A dancing robot of about 2 kg stands on smooth stage floors and often on one foot. Its hard plastic sole would slide. This part gives the left foot its grip.

- The sole's flat underside runs from x 2.1 to 86.9 mm from the robot's middle, and from 85.9 mm in front of the ankle to 53.9 mm behind it. Its corner radii are 36 and 44 mm in front, 42 and 29 mm behind.
- It lies 1 mm above the floor.
- Eight screw recesses open into it, 4.3 mm wide: at x 13 and 29, y ±21, and at (44, -72), (71, -42), (74, 14) and (42, 41), with y rearward. The screws must stay within reach for repairs.
- The edge must not peel when the foot slides or turns.
- 10,000 a year.

Grip needs only a thin, even layer, so I cut the pad from 1 mm self-adhesive rubber sheet. It is flat, so a moulded pad would need its own tool for no gain.

It covers nearly the whole sole, 83 x 138 mm, because the robot's balance depends on how far out the foot bears. Its edge stays 0.9 mm inside the sole's, where a sideways scrape is less likely to lift it. The corners follow the sole's, each with a radius 1 mm smaller than the shoe's outline.

Eight holes of 4.5 mm lie over the screw recesses. They are slightly wider than the recesses, so a screwdriver reaches every screw and the sole comes off without peeling the pad.

The adhesive is on the upper face. The right pad is its mirror image with the adhesive on top too, so a left pad can't be turned over to replace it.

The model, in CadQuery:

```python
"""Left sole pad. Its adhesive is on top."""

import cadquery as cq

FOOT_X = 21
BRACKET_SCREW = (8, 21)
SHOE = [(2, -86, 36), (87, -86, 44), (87, 54, 42), (2, 54, 29)]
PAD_T = 1
SHOE_SCREWS = [(44, -72), (71, -42), (74, 14), (42, 41)]

BRACKET_SCREWS = [(FOOT_X + u * BRACKET_SCREW[0], v * BRACKET_SCREW[1]) for v in (-1, 1) for u in (-1, 1)]
SOLE_SCREWS = BRACKET_SCREWS + SHOE_SCREWS
PAD_INSET, PAD_HOLE = 1, 4.5
PAD = [(x + u * PAD_INSET, y + v * PAD_INSET, r - PAD_INSET) for (x, y, r), u, v in zip(SHOE, (1, -1, -1, 1), (1, 1, -1, -1))]

pad = cq.Workplane("XY").polyline([(x, y) for x, y, _ in PAD]).close().extrude(PAD_T)
for x, y, radius in PAD:
    pad = pad.edges(cq.selectors.NearestToPointSelector((x, y, PAD_T / 2))).fillet(radius)

holes = cq.Workplane("XY").pushPoints(SOLE_SCREWS).circle(PAD_HOLE / 2).extrude(PAD_T)

result = pad.cut(holes)
```
